Two battery blocks stand abreast in front of a cross wall and one behind it; the wall must keep them apart, steady the front pair sideways and stop a lid-like hold-down from sliding when it is unscrewed. In mm, x from the centre plane, y from the pack's face and z from the table: the front blocks end at y 195.5 with outer sides at x ±65, perhaps 1 over size, the rear block starts at y 203.5, and on each side of the wall a 5 mm foam pad at z 29 is squeezed by about a third. The wall joins the floor (z 6) at x ±50, y 207.4, side seats at x ±66.6, y 207.4, z 16.5, and two cheeks with front faces at y 202.1, at x ±41.8, z 23 and 83; the hold-down, at z 103.9 to 105.4, has a slot of 32 x 3 centred on y 199.5. Transport pushes it rearward with 124 N. Yearly need: 3,000.

Between the blocks there are 8 mm. Two pads squeezed to 3.4 leave 1.2 mm for the wall, so it is 1.2 mm galvanised sheet, laser cut and bent.

The pads push low, at z 29, so the wall is held low. Two feet are riveted to the floor, and two ears turn rearward onto the side seats, where their rivets take the push in shear.

Wings 15 mm deep turn forward, with inner faces at x ±66. They leave 1 mm beside each front block, which takes one that is over size.

Four cups, pressed 2 mm rearward, meet the cheeks at y 202.1. Rivet heads set from the front sink into them and stay clear of the front blocks.

The web ends at z 96, under the hold-down. Only a tongue 30 mm wide goes on to z 113. It stands 7.6 mm above the hold-down's sheet, with about 1 mm of play at each end of the slot.

CAD program (CadQuery, mm):

```python
"""Partition. Cross wall between the bays: its wings hold the front blocks, its ears tie the base's flanges, its tongue locates the hold-down."""

import cadquery as cq

WIDTH = 145
HEIGHT = 216
BEZEL_H = 213
SHEET, COVER_T, BRACKET_T, BEND_R = 1.0, 0.8, 1.2, 1.0
CORNER_R = 3  # free corners that hands and leads meet
BRACKET_RELIEF = 3
FLANGE = 15
RIVET_HOLE = 3.3
CASE_INSET = 2  # the cover lies this far inside the bezel's rim
COVER_X = WIDTH / 2 - CASE_INSET
COAT = 0.1  # room for the powder coat inside the cover
FRAME_X = COVER_X - COVER_T - COAT
BASE_Z = HEIGHT - BEZEL_H + CASE_INSET
FLOOR_Z = BASE_Z + SHEET
BLOCK_L = 151
BLOCK_W = 65
GAP = 3.4
FILM = 0.5
BAY_Y = 44  # face of the front stop
BAY_PLAY, WING_PLAY = 0.8, 1  # a side; they take blocks that are 1 over size
PAIR_X = BLOCK_W / 2
PAIR_Y = BAY_Y + FILM
PAIR_SIDE = PAIR_X + BLOCK_W / 2
PARTITION_Y = PAIR_Y + BLOCK_L + GAP
PARTITION_BACK = PARTITION_Y + BRACKET_T
GUIDE_X = BLOCK_W / 2 + BAY_PLAY  # faces beside the rear block
WING_X = PAIR_SIDE + WING_PLAY + BRACKET_T
WING_ZS = (32, 84)
PARTITION_Z = 96  # top of the web
TONGUE_W = 30
TONGUE_Z = 113
TONGUE_Y = PARTITION_Y + BRACKET_T / 2
CUP_D, CUP_H, CUP_ZS = 8, 2, (23, 83)  # cups that sink rivet heads clear of blocks and cover
EAR_X, EAR_Z, EAR_W = FRAME_X - SHEET - CUP_H, 16.5, 15  # the partition's ears lie on cups in the base's flanges
WEB_X = EAR_X - BRACKET_RELIEF
PARTITION_FOOT_X, PARTITION_RIVET_X = 35, 50  # inner edge and rivet of its feet
HOLE_IN = 8.5  # from the outer face of partition or cheek to the holes in its flanges
CHEEK_X, CHEEK_Y = GUIDE_X + HOLE_IN, PARTITION_BACK + CUP_H  # line of its screws and rivets, and its front face
SIDES = (-1, 1)


def channel(x, end, inside, outside, z, height):
    """A U of sheet with sharp corners: a back between inside and outside, and flanges that reach to end."""
    return (
        cq.Workplane("XY", origin=(0, 0, z))
        .polyline([
            (x, end), (x, outside), (-x, outside), (-x, end),
            (BRACKET_T - x, end), (BRACKET_T - x, inside), (x - BRACKET_T, inside), (x - BRACKET_T, end),
        ])
        .close()
        .extrude(height)
    )


edge, tip, low = PARTITION_Y + FLANGE, PARTITION_BACK - FLANGE, EAR_Z - EAR_W / 2

web = (
    cq.Workplane("XY", origin=(0, TONGUE_Y, low))
    .box(2 * WEB_X, BRACKET_T, PARTITION_Z - low, centered=(True, True, False))
    .edges("|Y and >Z").fillet(CORNER_R)
)
tongue = (
    cq.Workplane("XY", origin=(0, TONGUE_Y, low))
    .box(TONGUE_W, BRACKET_T, TONGUE_Z - low, centered=(True, True, False))
    .edges("|Y and >Z").fillet(CORNER_R)
)
wings = (
    channel(WING_X, tip, PARTITION_Y, PARTITION_BACK, WING_ZS[0], WING_ZS[1] - WING_ZS[0])
    .edges("|Z").edges(">>Y[1]").fillet(BEND_R)
    .edges("|Z and >Y").fillet(BEND_R + BRACKET_T)
    .edges("|X and <Y").fillet(CORNER_R)
)
ears = (
    channel(EAR_X, edge, PARTITION_BACK, PARTITION_Y, low, EAR_W)
    .edges("|Z").edges(">>Y[1]").fillet(BEND_R)
    .edges("|Z and <Y").fillet(BEND_R + BRACKET_T)
    .edges("|X and >Y").fillet(CORNER_R)
)
foot = (
    cq.Workplane("YZ", origin=(PARTITION_FOOT_X, 0, 0))
    .polyline([
        (PARTITION_Y, low), (PARTITION_Y, FLOOR_Z), (edge, FLOOR_Z),
        (edge, FLOOR_Z + BRACKET_T), (PARTITION_BACK, FLOOR_Z + BRACKET_T), (PARTITION_BACK, low),
    ])
    .close()
    .extrude(WEB_X - PARTITION_FOOT_X)
    .edges("|X").edges(">>Z[1]").edges("<Y").fillet(BEND_R)
    .edges("|X and <Y and <Z").fillet(BEND_R + BRACKET_T)
    .edges("|Z and >Y").fillet(CORNER_R)
)
partition = web.union(tongue).union(wings).union(ears).union(foot).union(foot.mirror("YZ"))

# Cups, embossed from the front of the web
cup_points = [(s * CHEEK_X, z) for s in SIDES for z in CUP_ZS]
cone = cq.Solid.makeCone(CUP_D / 2, CUP_D / 2 + CUP_H, CUP_H)
cups = (
    cq.Workplane("XZ", origin=(0, CHEEK_Y, 0))
    .pushPoints(cup_points)
    .eachpoint(lambda place: cone.moved(place), useLocalCoordinates=True)
)
partition = partition.union(cups).cut(cups.translate((0, -BRACKET_T, 0)))

# Rivet holes in the feet, ears and cups
foot_holes = (
    cq.Workplane("XY", origin=(0, PARTITION_Y + HOLE_IN, FLOOR_Z))
    .pushPoints([(s * PARTITION_RIVET_X, 0) for s in SIDES])
    .circle(RIVET_HOLE / 2)
    .extrude(BRACKET_T)
)
ear_holes = (
    cq.Workplane("YZ", origin=(0, PARTITION_Y + HOLE_IN, EAR_Z))
    .circle(RIVET_HOLE / 2)
    .extrude(FRAME_X, both=True)
)
cup_holes = (
    cq.Workplane("XZ", origin=(0, CHEEK_Y, 0))
    .pushPoints(cup_points)
    .circle(RIVET_HOLE / 2)
    .extrude(BRACKET_T)
)

result = partition.cut(foot_holes).cut(ear_holes).cut(cup_holes)
```
